The lid sheet of a robot's 50 L disinfectant tank closes a welded box 822 mm long and 340 wide, and carries everything the crew handles from above. From the front edge and the centre plane, three spray-head bosses, already joined by welded pipes, come up from inside with 16 mm necks on 22 mm shoulders at 31, 0 and 428, ±138; a filler neck with a 56 mm spigot stands at 355, 0; and a warning lamp is centred at 685, 0, held by three M4 studs welded to the sheet's top and sealed outside a 72 mm circle, with its cable going down into a pump room that begins at 694, behind the liquid. It meets rain, spilled disinfectant, daily washing, and hands that turn cap and spray heads; make 30 a year.

The sheet lies flat on the box's edges, 822 × 340 mm, so its whole outline can be welded from outside. I use 2 mm 304, since it has to weld to a thin stainless box and resist the same liquid.

The holes locate the fittings for welding: 17 mm for the three necks and 56.2 for the filler. The filler's 0.2 over size suits it, since it is set in by itself. The same play would be too tight for the three bosses: 0.1 mm each way is less than the welds of their pipes pull them about, so the sheet might not drop over all three at once. Their 17 mm gives 0.5 each way, and the 22 mm shoulders underneath still back the seams: with a neck hard against one side of its hole, they lap the sheet by 2 mm on the other.

The lamp's cable hole cannot be under the lamp's centre, which lies over the liquid. I put it at 709, 24 mm further back. At 16 mm wide it starts 7 mm behind the wall of the pump room, and its far edge is 32 mm from the lamp's centre, inside the 36 mm radius that the lamp seals.

Laser cutting makes outline and holes in one go. The face is brushed after welding, and the top edge is broken by 0.3 mm for the hands.

CAD program (build123d, mm):

```python
"""Tank roof. x = 0 lies 413 behind the front edge, and x points rearward; z = 0 is the underside."""

from build123d import *

EDGE_BREAK = 0.3  # brushed on the outline's top edge, which hands meet
WELD_PLAY = 0.2
TANK_X = (-413, 409)
TANK_OUT = 170
SKIN = 2
NOZZLES = [(-382, 0), (15, -138), (15, 138)]
NOZZLE_NECK_D = 16
NOZZLE_PLAY = 1  # the welds of their pipes pull the three bosses about
FILLER_X = -58
FILLER_SPIGOT = 56
BEACON_CABLE_X, BEACON_BUSH_D = 296, 16


def outline(corners):
    """A face through corners (x, y) or (x, y, radius)."""
    with BuildSketch(mode=Mode.PRIVATE) as sketch:
        Polygon(*[c[:2] for c in corners], align=None)
        for x, y, radius in (c for c in corners if len(c) == 3):
            fillet(sketch.vertices().sort_by_distance((x, y, 0))[0], radius)
    return sketch.sketch_local.face()


def frame(xs, ys, radius=0):
    """The corners of a rectangle."""
    return [(x, y, radius) if radius else (x, y) for x, y in ((xs[0], ys[0]), (xs[1], ys[0]), (xs[1], ys[1]), (xs[0], ys[1]))]


def both(half):
    return (-half, half)


def pad(corners, depth, plane=Plane.XY, mode=Mode.ADD):
    """Extrudes an outline from a plane."""
    face = corners if isinstance(corners, Face) else outline(corners)
    extrude(plane.location * face, depth, dir=plane.z_dir, mode=mode)


def block(xs, ys, zs, radius=0, mode=Mode.ADD):
    pad(frame(xs, ys, radius), zs[1] - zs[0], Plane.XY.offset(zs[0]), mode)


def drill(points, d):
    """Through holes along z."""
    with Locations(*points):
        Hole(d / 2)


edge = EDGE_BREAK

with BuildPart() as roof:
    block(TANK_X, both(TANK_OUT), (0, SKIN))
    drill(NOZZLES, NOZZLE_NECK_D + NOZZLE_PLAY)
    drill([(FILLER_X, 0)], FILLER_SPIGOT + WELD_PLAY)
    drill([(BEACON_CABLE_X, 0)], BEACON_BUSH_D)
    if edge:
        chamfer(roof.faces().sort_by(Axis.Z)[-1].outer_wire().edges(), edge)

result = roof.part
```
